Each filter lid of a pool robot swings on two hinge leaves, screwed inside the lid near its lower edge.

Datum: hinge axis and middle of the leaf; heights up from the axis, depths inboard from it, mm.
- Lid: two bosses with pilot holes for 3.9 × 13 screws, at heights 23 and 41. Their faces look inboard, at depth 4.5.
- Bumper strip: one lug with a 5.4 eye on the axis, there between 7.45 and 11.75 to one side of the middle. At half of the places it is on the left, at the others on the right. One part must fit both.
- Room inboard: 20.
- The lid weighs under 0.5 kg and opens by 95° by hand.
- Pool water and sun through the open lid; no grease.
- 80,000 a year.

One part has to serve left and right, so the leaf is symmetrical: a 5 mm pin stands out 7 mm on both sides, and whichever end meets the lug is used. The leaf is slid sideways into its eye and then screwed to the lid, so the hinge needs no loose pin.

Acetal turns freely in the plastic eye without grease. The pin has 0.4 mm of play in diameter.

The plate is 14 mm wide, which leaves 0.45 mm to the lug at the axis, and 3.5 mm thick. It lies against the two bosses, with 4.3 mm holes for the screws. Below them it bends outward to reach the axis. Two ribs on the inboard side, about 2.6 mm thick, stiffen that bend and run up beside the screws. They reach 14.5 mm inboard, within the room.

The mould has no slides: its parting line steps down the leaf to the middle of the pins.

The part in CadQuery (millimetres):

```python
"""Hinge leaf. The hinge axis runs along x through y = 156, z = 119, with the leaf's middle at x = 0; z is up and inboard is -y."""

import cadquery as cq

DRAFT = 0.6
CLEAR = 4.3
HINGE_Y = 156
HINGE_Z = 119
HINGE_PIN = 5
LEAF_Y = 148
LEAF_SCREW_Z = (142, 160)

leaf = (
    cq.Workplane("YZ", origin=(-7, 0, 0))
    .polyline([
        (LEAF_Y, 168),
        (LEAF_Y, 129),
        (HINGE_Y - 1.3, HINGE_Z - 1.3),
        (HINGE_Y + 1.3, HINGE_Z + 1.3),
        (LEAF_Y + 3.5, 130.6),
        (LEAF_Y + 3.5, 168),
    ])
    .close()
    .extrude(14)
)

rib_sides = (
    cq.Workplane("XZ", origin=(0, HINGE_Y, 0))
    .center((4.2 + 6.95) / 2, 140)
    .rect(6.95 - 4.2, 80)
    .extrude(HINGE_Y - (LEAF_Y - 7), taper=DRAFT)
)
rib = (
    cq.Workplane("YZ")
    .polyline([
        (LEAF_Y + 1, 167),
        (LEAF_Y - 6.5, 148),
        (LEAF_Y - 6.5, 132),
        (HINGE_Y - 7, HINGE_Z + 1),
        (HINGE_Y - 1, HINGE_Z - 1),
        (LEAF_Y + 1, 130),
    ])
    .close()
    .extrude(7)
    .intersect(rib_sides)
)

pin = (
    cq.Workplane("YZ", origin=(-14, HINGE_Y, HINGE_Z))
    .circle(HINGE_PIN / 2)
    .extrude(28)
    .faces("<X or >X")
    .edges()
    .chamfer(0.6)
)

leaf = leaf.union(rib).union(rib.mirror("YZ")).union(pin)

# Screw holes with a lead-in at the mouth
result = (
    leaf.copyWorkplane(cq.Workplane("XZ", origin=(0, LEAF_Y, 0)))
    .pushPoints([(0, z) for z in LEAF_SCREW_Z])
    .cskHole(CLEAR, CLEAR + 2 * 0.4, 90)
)
```
